- Drives a rubber track at 3 km/h from a shaft that turns at 51 r/min.
- The track's pitch is 90 mm, measured at its cords, 17 mm outside the face that runs on the wheel. The belt is 25 mm thick.
- Between its slots lie steel cores, 28 mm long at that face. The slots are 38 mm wide across the track.
- The hub has a 69.95 mm pilot, a 124 mm flange and eight M12 threads on a 98 mm circle. A 60 mm washer and a nut hold the hub on its shaft and stay in place when this part is changed.
- Torque: 1,140 N m, at times 1,430. A jammed stone adds a radial pull of 43 kN.
- Sand and mud act as grinding paste; it is a wear part.
- 300 a year.

Speed gives the tooth count: 3 km/h is 50 m/min, and 50/(51 x 0.09) comes to 11 teeth. The cords then run at a radius of 157.6 mm, and the root circle lies 17 mm lower, at 140.6 mm.

Wear matters most, so it is laser-cut from 25 mm plate of 450 HB, which needs no hardening. That thickness leaves 6.5 mm at each side in the slots. The teeth are 24 mm high, just less than the belt. They are 46 mm wide at the root and 16 mm at the tip, which leaves a core about 3 mm of play each way.

The 70 mm bore is machined to fit the pilot, which takes the radial pull. It also passes over the hub's washer, so eight bolts free the sprocket. Eight 46 mm windows between the bolts save 2.6 kg.

The model, in FreeCAD:

```python
"""Sprocket. A tooth points along +x."""

import math
import FreeCAD as App
import Part
from FreeCAD import Vector

LEAD_IN = 1
PITCH = 90
CORD_H = 17  # steel cords, from the wheel path
BOLT_HOLE = 13.5
TEETH, TOOTH, TOOTH_FILLET = 11, [(23, 0), (18, 12), (8, 24)], 4  # half width at each height above the root; a core has about 3 of play each way
PITCH_R = TEETH * PITCH / math.tau
ROOT_R = PITCH_R - CORD_H
SPROCKET_T, SPROCKET_WINDOW_D, SPROCKET_WINDOW_R = 25, 46, 96
HUB_D = 70
HUB_PCD = 98
HUB_BOLTS = 8


def polar(r, angle):
    return Vector(r * math.cos(angle), r * math.sin(angle), 0)


def fillet_arc(start, centre, end):
    middle = centre + (start + end - centre * 2).normalize() * TOOTH_FILLET
    return [start, middle, end]


HUB_HOLES = [polar(HUB_PCD / 2, i * math.tau / HUB_BOLTS) for i in range(HUB_BOLTS)]

flank = [Vector(math.sqrt((ROOT_R + h) ** 2 - w ** 2), w, 0) for w, h in TOOTH]
flank_circle = Part.Circle(*flank)
c, r = flank_circle.Center, flank_circle.Radius

# root fillet, outside both the root circle and the flank
root_r, flank_r = ROOT_R + TOOTH_FILLET, r + TOOTH_FILLET
turn = math.acos((c.Length ** 2 + root_r ** 2 - flank_r ** 2) / (2 * c.Length * root_r))
p = polar(root_r, math.atan2(c.y, c.x) + turn)
root_fillet = fillet_arc(p * (ROOT_R / root_r), p, c + (p - c) * (r / flank_r))

# tip fillet, inside both the flank and the flat tip
flank_r = r - TOOTH_FILLET
x = flank[2].x - TOOTH_FILLET
p = Vector(x, c.y + math.sqrt(flank_r ** 2 - (x - c.x) ** 2), 0)
tip_fillet = fillet_arc(c + (p - c) * (r / flank_r), p, Vector(flank[2].x, p.y, 0))

upper = [root_fillet, [root_fillet[2], flank[1], tip_fillet[0]], tip_fillet]
lower = [[Vector(v.x, -v.y, 0) for v in points] for points in upper]
step = math.tau / TEETH
root_angle = math.atan2(root_fillet[0].y, root_fillet[0].x)
root = [root_fillet[0], polar(ROOT_R, step / 2), polar(ROOT_R, step - root_angle)]

tooth = [Part.Arc(*points).toShape() for points in lower]
tooth.append(Part.LineSegment(lower[2][2], upper[2][2]).toShape())
tooth += [Part.Arc(*reversed(points)).toShape() for points in reversed(upper)]
tooth.append(Part.Arc(*root).toShape())

edges = [e.rotated(Vector(0, 0, 0), Vector(0, 0, 1), i * 360 / TEETH) for i in range(TEETH) for e in tooth]
flat = Part.Face(Part.Wire(edges))
flat.translate(Vector(0, 0, -SPROCKET_T / 2))
sprocket = flat.extrude(Vector(0, 0, SPROCKET_T))

windows = [polar(SPROCKET_WINDOW_R, (i + 0.5) * math.tau / HUB_BOLTS) for i in range(HUB_BOLTS)]
holes = [(v, SPROCKET_WINDOW_D / 2) for v in windows]
holes += [(v, BOLT_HOLE / 2) for v in HUB_HOLES]
holes.append((Vector(0, 0, 0), HUB_D / 2))
for v, radius in holes:
    sprocket = sprocket.cut(Part.makeCylinder(radius, SPROCKET_T + 2, v - Vector(0, 0, SPROCKET_T / 2 + 1)))

hub_edge = [e for e in sprocket.Edges if isinstance(e.Curve, Part.Circle)
            and abs(e.Curve.Radius - HUB_D / 2) < 0.01 and e.BoundBox.ZMin > 0]
sprocket = sprocket.makeChamfer(LEAD_IN, hub_edge)

result = sprocket
Part.show(result)
```
